Mains electrics sit behind this side cover, and a fan elsewhere draws air in through it: 45 m³/h is its share. Fingers must not get through.

The opening is 524 mm wide and 412.8 mm high, and the cover's face lies flush with the frame. From the opening's centre, M4 threads lie at x ±252, y ±196.4, in tabs 20 mm square that fill the corners behind the cover. Just below the opening a worktop begins, on which cooling water may be spilt; keep air holes at least 40 mm above the opening's lower edge. Technicians remove the cover for service. The frame is earthed, and the cover must be earthed to it through its screws. Annual need: 40.

The cover has to breathe without letting in fingers or water spilt on the worktop. I cut it by laser from 1.21 mm DC01, fold it and powder coat it. A 10 mm circle round each screw hole is masked on the face, so that the 8 mm screw heads sit on bare steel even when off centre, and earth the cover.

Air enters through two rows of 23 slots, each 41 x 4 mm. Their open area is about 74 cm², so 45 m³/h passes at 1.7 m/s. A 4 mm slot stops a finger. The rows lie 131 mm above and below the middle, which puts the lowest slot ends some 55 mm above the opening's edge. Water that lies or runs on the worktop stays below them; a splash thrown that high can get in. The slots lean 15° from upright at a pitch of 18.8 mm, and about 14 mm of metal stays between them.

The face is 521 x 409.8 mm, for a 1.5 mm gap all round. Its edges fold back 14 mm for stiffness. The folds end 20 mm before the corners, where flat ears lie on the tabs and take the M4 screws in 4.5 mm holes.

The part in build123d (millimetres):

```python
"""Tower left panel."""

from build123d import *

X, Y, Z, ORIGIN = Vector(1, 0, 0), Vector(0, 1, 0), Vector(0, 0, 1), Vector(0, 0, 0)
UP = (Align.CENTER, Align.CENTER, Align.MIN)
CUT = Mode.SUBTRACT
SIDES = (-1, 1)
CLEAR = {3: 3.4, 4: 4.5, 5: 5.5, 6: 6.6}
WIDTH, DEPTH, HEIGHT = 1130, 600, 1250
BAY_W, BAY_TOP, FRAME_Z = 605, 785, 95
TUBE = 38
PANEL_T = 1.21
FLOOR_T = 1.9
DECK_T = 12.7
SILL_Z, LINTEL_Z, EAVE_Z, DECK_Z = FRAME_Z + TUBE, BAY_TOP - TUBE, HEIGHT - TUBE, BAY_TOP + DECK_T
SIDE_OPEN, BAY_OPEN, TOWER_OPEN = DEPTH - 2 * TUBE, BAY_W - TUBE, WIDTH - BAY_W - 2 * TUBE
BAY_X = (TUBE + BAY_W) / 2
TOWER_X = (BAY_W + WIDTH) / 2
MID_Y = DEPTH / 2
GAP = 1.5
PANEL_FOLD = 14
TAB = 20
VENT_COUNT, VENT_PITCH, VENT_LONG, VENT_WIDE, VENT_LEAN, VENT_EDGE = 23, 18.8, 41, 4, 15, 75


def place(origin, z=Z, x=None):
    """A place whose z and x axes point as given."""
    return Plane(origin, x_dir=x, z_dir=z).location


def on_wall(origin, outward):
    """A place on an upright face: z outward, y up."""
    return place(origin, outward, Z.cross(outward))


def corners(w, h=None, z=0):
    return [Vector(i * w / 2, j * (h or w) / 2, z) for j in SIDES for i in SIDES]


def block(xs, ys, zs, mode=Mode.ADD):
    with Locations((min(xs), min(ys), min(zs))):
        Box(*(abs(b - a) for a, b in (xs, ys, zs)), align=Align.MIN, mode=mode)


def rod(d, length, way, *starts, mode=Mode.ADD):
    with Locations(*[place(start, way) for start in starts or [ORIGIN]]):
        Cylinder(d / 2, length, align=UP, mode=mode)


def drill(d, depth, way, *starts):
    rod(d, depth, way, *starts, mode=CUT)


def slab(w, h, r, z0, z1, mode=Mode.ADD, at=(0, 0)):
    """A rectangle with round corners, from z0 to z1."""
    with BuildSketch(Plane.XY.offset(z0)) as outline:
        with Locations(at):
            RectangleRounded(w, h, r)
    extrude(outline.sketch, z1 - z0, mode=mode)


def obround(length, w, turn, z0, z1, *middles, mode=Mode.ADD):
    with BuildSketch(Plane.XY.offset(z0)) as outline:
        with Locations(*middles):
            SlotOverall(length, w, rotation=turn)
    extrude(outline.sketch, z1 - z0, mode=mode)


def folded(plane, points, t, wide):
    """Sheet whose middle runs through the points, bent to an inside radius of one thickness."""
    with BuildSketch(plane) as section:
        with BuildLine():
            FilletPolyline(*points, radius=1.5 * t)
        trace(line_width=t)
    extrude(section.sketch, wide / 2, dir=plane.z_dir, both=True)


def tray(w, h, t, fold, ear=0, turns=(0, 90, 180, 270)):
    """A panel with its face on z = 0 and its edges folded back; ears are flat corners that take the screws."""
    root = 2.5 * t
    if ear:
        slab(w, h, 1, -t, 0)
    else:
        block((root - w / 2, w / 2 - root), (root - h / 2, h / 2 - root), (-t, 0))
    for turn in turns:
        along, out = (w, h / 2) if turn % 180 == 0 else (h, w / 2)
        length = along - 2 * (ear or root)
        if ear:
            with Locations(Rot(0, 0, turn) * Pos(0, out, 0)):
                Box(length + 2 * t, 2 * root, 4 * t, mode=CUT)  # bend reliefs
        folded(Plane.YZ.rotated((0, 0, turn)), [(out - root, -t / 2), (out - t / 2, -t / 2), (out - t / 2, -fold)], t, length)


def opening(x, y, outward, w, z0, z1):
    return on_wall((x, y, (z0 + z1) / 2), outward), w, z1 - z0


OPENINGS = {
    "End panel-1": opening(0, MID_Y, -X, SIDE_OPEN, SILL_Z, LINTEL_Z),
    "Tower left panel-1": opening(BAY_W, MID_Y, -X, SIDE_OPEN, DECK_Z + GAP, EAVE_Z),
    "Upper right panel-1": opening(WIDTH, MID_Y, X, SIDE_OPEN, BAY_TOP, EAVE_Z),
    "Lower right panel-1": opening(WIDTH, MID_Y, X, SIDE_OPEN, SILL_Z, LINTEL_Z),
    "Bay rear panel-1": opening(BAY_X, DEPTH, Y, BAY_OPEN, SILL_Z, LINTEL_Z),
    "Tower rear panel-1": opening(TOWER_X, DEPTH, Y, TOWER_OPEN, SILL_Z, EAVE_Z),
    "Partition-1": opening(BAY_W, MID_Y, -X, SIDE_OPEN, SILL_Z, LINTEL_Z),
}
PANEL_SHEET = {name: FLOOR_T if name in ("Partition-1", "Bay rear panel-1") else PANEL_T for name in OPENINGS}  # these two carry units and the pump pipe


def flush_panel(name):
    _, w, h = OPENINGS[name]
    tray(w - 2 * GAP, h - 2 * GAP, PANEL_SHEET[name], PANEL_FOLD, ear=TAB)
    drill(CLEAR[4], PANEL_SHEET[name], -Z, *corners(w - TAB, h - TAB))


def vent_rows(*heights):
    obround(VENT_LONG, VENT_WIDE, 90 - VENT_LEAN, -FLOOR_T, 0, *[((k - (VENT_COUNT - 1) / 2) * VENT_PITCH, y) for y in heights for k in range(VENT_COUNT)], mode=CUT)


name = "Tower left panel-1"

with BuildPart() as panel:
    flush_panel(name)
    vent_rows(*[side * (OPENINGS[name][2] / 2 - VENT_EDGE) for side in SIDES])

result = panel.part
```
